When the user lets go of an air tool, its throttle lever must swing out to its stop and stay there. This spring does that from the lever's pivot. Sizes are taken from the pivot pin's centre, with x rearward.

- Pin: 3 mm, between two housing lugs 8.4 mm apart.
- The housing's roof lies 4.5 mm above the centre, free from x = -5 to 8.
- The lever's inner face passes 11 mm below the centre. At rest it slopes 21.5 degrees, its front end lower; squeezed, it swings 12.7 degrees toward the housing.
- Below the pin the spring passes through a slot 7.2 mm wide, from x = -4.8 to 3.6.
- Torque on the lever: at least 30 N mm at rest, no more than 70 squeezed.
- Oil, grit and frequent use. 20,000 a year.

The pin is already there, so a torsion spring coiled round it needs no seat of its own. Wire of 0.8 mm on a mean diameter of 4.4 mm leaves a 3.6 mm inside, free on the pin. About 6.2 turns at 0.85 mm pitch take 6.1 mm of width, which passes the 7.2 mm slot and fits between the lugs.

One leg, about 5 mm long, rests under the housing's roof. The other, about 12 mm, reaches down to the lever's inner face.

The legs bend too, and count as (12 + 5) / (3π × 4.4) = 0.4 turns more. The rate is 206,000 × 0.8⁴ / (64 × 4.4 × 6.6) = 45 N mm per radian, or 0.785 per degree. Wound 50 degrees short, the spring gives 39 N mm at rest and about 49 with the lever squeezed. The small rise keeps the lever light. Bending stress in the coil is then about 1,130 MPa with the curvature counted, which hard-drawn spring wire of this size carries.

The model, in CadQuery:

```python
"""Lever spring, drawn as fitted with the lever at rest; free, its coil has 50 degrees less wrap.

The origin is the pin's centre, with X rearward, Y up and Z along the pin.
"""

from math import asin, atan2, cos, degrees, pi, radians, sin
import cadquery as cq

LUG_TOP = -9.5
PIVOT_Z = -14
ARMED_SLOPE, OVERTRAVEL = 19, 2.5  # together, the lever's slope at rest
LEVER_SLOPE = ARMED_SLOPE + OVERTRAVEL
LEVER_DROP = 11
RETURN_D = 4.4
RETURN_WIRE = 0.8
RETURN_PITCH = 0.85
RETURN_TURNS = 6
LEVER_TURN = cq.Location((0, 0, 0), (0, 0, 1), LEVER_SLOPE)
RETURN_TIPS = (
    cq.Vector((LEVER_TURN * cq.Location((-6.5, 0.26 - LEVER_DROP, 0))).toTuple()[0]),
    cq.Vector(-3.8, LUG_TOP - PIVOT_Z - 0.36, 0),
)


def winding(tips, d, turns, hand):
    """A torsion spring from tip to tip, anticlockwise if hand is 1: where its coil begins and its wrap."""
    ends = [
        degrees(atan2(tip.y, tip.x)) + way * hand * (90 - degrees(asin(d / 2 / tip.Length)))
        for tip, way in zip(tips, (1, -1))
    ]
    return ends[0], hand * (ends[1] - ends[0]) % 360 + 360 * turns


def coil_path(tips, d, pitch, turns, hand, end_z):
    """The coil rises along Z to end_z, and both legs lie square to its axis."""
    start, wrap = winding(tips, d, turns, hand)
    rise = pitch * wrap / 360
    start_z = end_z - rise

    def coil_end(angle, z):
        """A point of the coil and the coil's direction there."""
        a = radians(angle)
        point = cq.Vector(d / 2 * cos(a), d / 2 * sin(a), z)
        tangent = cq.Vector(-hand * d / 2 * sin(a), hand * d / 2 * cos(a), pitch / (2 * pi))
        return point, tangent.normalized()

    first, last = tips[0] + cq.Vector(0, 0, start_z), tips[1] + cq.Vector(0, 0, end_z)
    p0, t0 = coil_end(start, start_z)
    p1, t1 = coil_end(start + hand * wrap, end_z)
    legs = (
        cq.Edge.makeSpline([first, p0], [p0 - first, t0]),
        cq.Edge.makeSpline([p1, last], [t1, last - p1]),
    )

    n = 2 * turns
    piece = cq.Wire.makeHelix(pitch, rise / n, d / 2, lefthand=hand < 0)
    coil = [
        piece.moved(
            cq.Location((0, 0, start_z + k * rise / n), (0, 0, 1), start + hand * k * wrap / n)
        ).Edges()[0]
        for k in range(n)
    ]
    return cq.Wire.assembleEdges([legs[0], *coil, legs[1]]), first, p0 - first


path, tip, direction = coil_path(
    RETURN_TIPS, RETURN_D, RETURN_PITCH, RETURN_TURNS, 1, RETURN_PITCH * RETURN_TURNS / 2
)
d = RETURN_WIRE

result = (
    cq.Workplane(cq.Plane(origin=tip, normal=direction))
    .circle(d / 2)
    .sweep(path, transition="transformed")
)
```
